- Collects current from one face of a varistor and passes it, with the varistor's heat, to a low-melting solder joint.
- Datum: centre of that face; x away from the varistor.
- Varistor: 34 x 34 x 4.5 mm, silvered, soldered over the face. The opposite face carries its own electrode, at most 30 x 30 mm, with a lead across one edge.
- A plastic wall, 1.2 mm thick, starts at x = 0.5. Its opening is 7.2 (y) x 10.2 (z), centred at y = -6.9, z = -1.0.
- A foam seal, 0.5 mm thick, lies round that opening in a recess 0.3 mm deep. It presses on the electrode and keeps resin out of the opening.
- The solder preform, 5 (y) x 8 (z) x 0.3 mm, sits in that opening with its outer face level with the wall's far side, x = 1.7.
- Surge 50 kA (8/20); up to 6 kV impulse.
- The joint must melt at 138 °C when the varistor overheats.
- Resin surrounds the varistor. Yearly need: 400,000.

The joint has to feel the varistor's temperature quickly, so electrode and tab are one piece of copper with no joint between them. It is stamped from 0.5 mm copper ETP and tinned for soldering.

The plate is 30 x 30 mm with 2 mm corner radii. It leaves 2 mm of bare rim on the varistor, so the surface path to the other electrode is 2 + 4.5 + 2 = 8.5 mm, or 2 + 4.5 = 6.5 mm where that electrode's lead crosses the rim.

The tab is embossed rather than cut and bent, which keeps the sheet closed against resin. It rises 0.9 mm to a flat of 5 x 8 mm. With the 0.3 mm preform on top, that fills the wall's 1.2 mm exactly. Its sides slope at 45°, so the foot measures 6.8 x 9.8 mm and clears the opening by 0.2 mm all round.

The model, in CadQuery:

```python
"""Tab electrode. The brief's datum lies at x = -0.5, y = 1.4, z = 43.5 here."""

import cadquery as cq

EMBOSS_R = 0.5
DISC_Y = 1.4
DISC_Z = 43.5
PLATE, PLATE_T, PLATE_R = 30, 0.5, 2
TAB, TAB_Y, TAB_Z, TAB_H = (5, 8), -5.5, 42.5, 0.9

plate = (
    cq.Workplane("YZ", origin=(-PLATE_T, DISC_Y, DISC_Z))
    .rect(PLATE, PLATE)
    .extrude(PLATE_T)
    .edges("|X")
    .fillet(PLATE_R)
)

# embossed; it reaches into the plastic wall's opening, and stops 0.3 short of the far side to leave room for the solder
tab_outline = (
    cq.Sketch()
    .rect(TAB[0] + 2 * TAB_H, TAB[1] + 2 * TAB_H)
    .vertices()
    .fillet(TAB_H + EMBOSS_R)
)
tab = (
    cq.Workplane("YZ", origin=(0, TAB_Y, TAB_Z))
    .placeSketch(tab_outline)
    .extrude(TAB_H, taper=45)
)

electrode = plate.union(tab).cut(tab.translate((-PLATE_T, 0, 0)))

result = electrode
```
